We need 48,000 sheets a year for the stator of a small three-phase tachometer in a servo motor; 24 of them make a pack 12 mm long. A six-pole magnet ring, 40 mm in diameter, turns inside at up to 2,000 rpm with 0.16 T in a 1 mm gap. Each phase is 150 turns of 0.14 mm wire, wound through every third slot of eighteen. The pack is glued into a 68 mm bore with a keyway 3 mm wide that reaches 35.3 mm from the axis. That keyway must set the slots' angle, because position sensors are fixed to the same carrier. The sheets have to be joined into a pack before winding.

48,000 a year pay for a progressive die, which gives every sheet the same slots and nose. The sheet is 0.5 mm M400-50A. At 2,000 rpm six poles make only 100 Hz, so thinner sheet would gain little.

The bore is 42 mm and the rim 67.8 mm, which leaves 0.1 mm all round for glue. Eighteen teeth, 3.6 mm wide with parallel sides, carry about 0.16 T × 7.3 mm / 3.6 mm = 0.32 T, far from saturation. The slots are much larger than the fine wire needs, so winding is easy. Their mouths are 1.6 mm wide, and 4.4 mm of iron remains behind them.

A nose 2.9 mm wide reaches 35 mm from the axis. It has 0.1 mm of play in the keyway and sets the angle without a jig. Three grooves in the rim, 1 mm deep, take the welds that join the pack, so the beads stay below the rim. They lie behind slots, where 3.4 mm of iron is still enough.

The part in FreeCAD (millimetres):

```python
"""Tachometer lamination."""

import math
import FreeCAD as App
import Part
from FreeCAD import Vector

SHEET = 0.5  # electrical steel
SEAM, SEAM_DEEP = 3, 1  # grooves in the rim for the welds that join the pack
TACHO_OUTER, TACHO_BORE, TACHO_SLOTS = 68, 42, 18
TACHO_MOUTH, TACHO_SLOT_FROM, TACHO_SLOT_TO, TACHO_TOOTH = 1.6, 22, 29.5, 3.6
TACHO_KEY, TACHO_KEY_HIGH, TACHO_SEAM_ANGLES = 3, 1, (60, 180, 300)  # a nose on each sheet clocks the pack to the carrier, and so to the position sensors
CARRIER_PLAY = 0.2


def polar(radius, angle):
    return radius * math.cos(math.radians(angle)), radius * math.sin(math.radians(angle))


def circle_of(radius, angles):
    return [polar(radius, angle) for angle in angles]


def slot_side(radius, slots, tooth, inset=0):
    """Half the width of a slot between teeth with parallel sides."""
    half = math.pi / slots
    return radius * math.tan(half) - (tooth / 2 + inset) / math.cos(half)


def slot_round(outer, slots, tooth):
    """The radius of a slot's round floor."""
    return outer - (outer + tooth / 2) / (1 + math.sin(math.pi / slots))


def slot(inner, outer, slots, tooth, inset=0):
    """A pear-shaped slot along +x, set in from the iron by inset."""
    centre, radius = outer - slot_round(outer, slots, tooth), slot_round(outer, slots, tooth) - inset
    dx, dy = polar(radius, 90 + 180 / slots)
    side = slot_side(inner, slots, tooth, inset)
    top, bottom = Vector(centre + dx, dy, 0), Vector(centre + dx, -dy, 0)
    sides = Part.makePolygon([top, Vector(inner, side, 0), Vector(inner, -side, 0), bottom])
    floor = Part.Arc(bottom, Vector(centre + radius, 0, 0), top).toShape()
    return Part.Face(Part.Wire(sides.Edges + [floor]))


TACHO_SLOT = (TACHO_SLOT_FROM, TACHO_SLOT_TO, TACHO_SLOTS, TACHO_TOOTH)
TACHO_SLOT_ANGLES = [k * 360 / TACHO_SLOTS for k in range(TACHO_SLOTS)]


def stator_sheet(outer, bore, mouth, sizes, angles):
    sheet = Part.makeCylinder(outer / 2, SHEET).cut(Part.makeCylinder(bore / 2, SHEET))
    start = bore / 2 - 1
    opening = Part.makeBox(sizes[0] + 1 - start, mouth, SHEET, Vector(start, -mouth / 2, 0))
    opening = opening.fuse(slot(*sizes).extrude(Vector(0, 0, SHEET))).removeSplitter()
    return sheet.cut([opening.rotated(Vector(0, 0, 0), Vector(0, 0, 1), angle) for angle in angles])


TACHO_RIM = (TACHO_OUTER - CARRIER_PLAY) / 2
TACHO_NOSE = (TACHO_OUTER / 2 + TACHO_KEY_HIGH, TACHO_KEY - 0.1)  # out to, wide
TACHO_SEAM_PLACES = circle_of(TACHO_RIM + SEAM / 2 - SEAM_DEEP, TACHO_SEAM_ANGLES)

sheet = stator_sheet(2 * TACHO_RIM, TACHO_BORE, TACHO_MOUTH, TACHO_SLOT, TACHO_SLOT_ANGLES)

nose = Part.makeBox(3 * TACHO_KEY_HIGH, TACHO_NOSE[1], SHEET,
                    Vector(TACHO_NOSE[0] - 3 * TACHO_KEY_HIGH, -TACHO_NOSE[1] / 2, 0))
corners = [e for e in nose.Edges
           if abs(e.CenterOfMass.x - TACHO_NOSE[0]) < 1e-6 and e.BoundBox.ZLength > SHEET / 2]
nose = nose.makeFillet(0.3, corners)
sheet = sheet.fuse(nose).removeSplitter()

sheet = sheet.cut([Part.makeCylinder(SEAM / 2, SHEET, Vector(x, y, 0)) for x, y in TACHO_SEAM_PLACES])

result = sheet.removeSplitter()
Part.show(result)
```
